- Seals a screw-capped centrifuge tube holding protein samples.
- Sits against the cap's flat ceiling, in an 18 mm recess. A bead of 17.3 mm inside diameter, its upper edge 1.5 mm below the ceiling, has to keep it there.
- Closed, it meets a flat plastic flange 1.1 mm below the ceiling. The outer sealing ring runs from 15.1 to 16.9 mm in diameter. Inside it is an air groove 0.7 mm wide and 0.8 mm deep that must stay open.
- With the flange removed, it seals on a plain tube rim of the same ring size, at the same gap.
- The cap turns on it over the last tenth of a turn.
- May be wetted by sample, buffer or 70% ethanol; 0 to 40 °C.
- 500,000 a year, at very low cost.

A plain disc seals both faces and needs no turning into position. I cut it from closed-cell polyethylene foam with solid skins: the foam yields under finger torque, and the skins keep liquid out and let the cap slide round on the flange.

Thickness is 1.5 mm, which fills the space above the bead. Closing to 1.1 mm squeezes it 0.4 mm, or 27%. Even if the foam bulged into the air groove by that whole amount, half of the groove's 0.8 mm depth would stay open.

The diameter is 18.1 mm, a light press in the 18 mm recess and 0.4 mm a side larger than the bead, so the disc snaps past it and stays. A steel-rule die blanks it from strip of stock thickness, with no further work, which suits the cost.

The part in build123d (millimetres):

```python
"""Liner."""

from build123d import *

ON_BASE = (Align.CENTER, Align.CENTER, Align.MIN)
LINER_D = 18.1
LINER_T = 1.5

with BuildPart() as liner:
    Cylinder(LINER_D / 2, LINER_T, align=ON_BASE)

result = liner.part
```
